This arm lets a robot's 170 mm hub-motor wheel follow the floor, swinging 5° up and down. From the axle's centre, the pivot is 108 mm ahead and 12 mm up: a 12 mm pin between cheeks 32 mm apart, with 14 mm bushes whose flanges are 1 mm thick. A rubber buffer, 20 mm across with an M6 stud, presses up from below at 180 mm ahead, its seat 31 mm above the axle. A fixed upright rod of 12 mm stands 45 mm behind, and rubber rings of 25 mm on it, which face the tail at 39.5 mm above and 6 mm below the axle's centre, limit the swing. The axle, 15 mm thick, has a flat 6.5 mm below its centre, against which a 25 x 44 mm steel clamp is drawn by M6 screws 15 mm before and behind. The wheel goes in from below, its middle 50 mm outboard. It carries 100 N, 160 N on a sill, with 10 N m peak torque. 400 a year.

Axle seat, pivot bore and buffer seat must keep their places in one piece, so the arm is milled from 6061-T6 flat bar in one outline. Its width of 29.5 mm and two 1 mm flanges fill the 32 mm between the cheeks with 0.5 mm of play.

The axle's seat is a 15 mm slot, open below, so the wheel drops out once the clamp is off. The pads beside it end 5.5 mm below the axle's centre, 1 mm short of the flat, and so the clamp squeezes the axle and not the arm. The flat takes the motor's torque.

The nose is 16 mm thick. Braking with 10 N m pushes the tyre back with 10 / 0.085 = 118 N, 97 mm below the pivot, and this too bears on the buffer. It presses with at most (160 × 108 + 118 × 97) / 72 = 399 N, 42 mm from the nose's root: 399 × 42 / 1259 = 13 MPa. The tail's 18 mm hole leaves 3 mm round the rod, enough for the swing, and its flat faces meet the rubber rings.

CAD program (CadQuery, mm):

```python
"""Wheel carrier."""

import cadquery as cq

WHEEL_D = 170
FRONT_CASTOR_H = 100
END_THREAD = (16, 19)  # M6 for the clamp's screws: depth of thread and of drill
FRONT_CASTOR = (140, -180)
PIVOT_Y = -108
PIVOT_Z = 97
BUSH_D = 14
LEVER_T = 4
BUFFER_D, BUFFER_H, BUFFER_STUD, NOSE_T = 20, 15, (6, 15), 16
BUFFER_SQUEEZE = 3  # the robot's weight presses the buffer's dome this flat; the nose stands lower by as much, so that the chassis rides level
NOSE_Z = FRONT_CASTOR_H + LEVER_T + BUFFER_H - BUFFER_SQUEEZE
ROD_Y = 45
ROD_TOP_D = 25
ROD_HOLE = 18
CARRIER_T = 29.5
CARRIER_BOSS = 13
CARRIER_TAIL = 16.5
CARRIER_TOP = PIVOT_Z + CARRIER_BOSS
AXLE_D, AXLE_FLAT, AXLE_SCREWS, CLAMP, CLAMP_GAP = 15, 6.5, (-15, 15), (25, 44, 8), 1
PITCHES = {3: 0.5, 4: 0.7, 5: 0.8, 6: 1, 8: 1.25}


def outline(points):
    """A sketch through (u, v) or (u, v, radius of that corner)."""
    corners = [p[:2] for p in points]
    sketch = cq.Sketch().polygon(corners + corners[:1])
    for p in points:
        if len(p) > 2:
            sketch = sketch.reset().vertices(cq.NearestToPointSelector((*p[:2], 0))).fillet(p[2])
    return sketch.reset()


def tapped(body, d, points, plane, thread, drill):
    """Blind tapped holes: the thread at its major diameter, and the tap drill below it."""
    face = cq.Workplane(plane)
    body = body.copyWorkplane(face).pushPoints(points).hole(d, thread)
    return body.copyWorkplane(face).pushPoints(points).hole(d - PITCHES[d], drill)


PIVOT_AT, CARRIER_PAD = (PIVOT_Y, PIVOT_Z - WHEEL_D / 2), CLAMP_GAP - AXLE_FLAT


def carrier_outline():
    """The swing arm: y, z about the axle; ahead is -y. Its nose carries the rubber buffer."""
    top, boss, end, pad = CARRIER_TOP - WHEEL_D / 2, PIVOT_Y - CARRIER_BOSS, ROD_Y + ROD_TOP_D / 2 + 2.5, CLAMP[1] / 2
    tip, under = FRONT_CASTOR[1] - BUFFER_D / 2 - 2, NOSE_Z - WHEEL_D / 2
    return outline([(tip, under + NOSE_T, 6), (tip, under, 2), (PIVOT_Y - 30, under, 7), (boss, top - 2 * CARRIER_BOSS, CARRIER_BOSS - 1), (-pad, CARRIER_PAD), (pad, CARRIER_PAD, 2),
                    (pad, top - CARRIER_TAIL, 7), (end, top - CARRIER_TAIL, 2), (end, top, 2), (PIVOT_Y + 30, top, 20), (PIVOT_Y - 15, under + NOSE_T, 20)])


carrier = (
    cq.Workplane("YZ")
    .placeSketch(carrier_outline())
    .extrude(CARRIER_T / 2, both=True)
    # the axle's seat, open below
    .copyWorkplane(cq.Workplane("YZ"))
    .pushPoints([(0, -AXLE_D / 2)])
    .slot2D(2 * AXLE_D, AXLE_D, 90)
    .cutThruAll()
    .copyWorkplane(cq.Workplane("YZ"))
    .pushPoints([PIVOT_AT])
    .circle(BUSH_D / 2)
    .cutThruAll()
    .copyWorkplane(cq.Workplane("XY"))
    .pushPoints([(0, ROD_Y)])
    .circle(ROD_HOLE / 2)
    .cutThruAll()
    .copyWorkplane(cq.Workplane("XY"))
    .pushPoints([(0, FRONT_CASTOR[1])])
    .circle(BUFFER_STUD[0] / 2)
    .cutThruAll()
)
carrier = tapped(carrier, 6, [(0, y) for y in AXLE_SCREWS], cq.Plane((0, 0, CARRIER_PAD), (1, 0, 0), (0, 0, -1)), *END_THREAD)

result = carrier
```
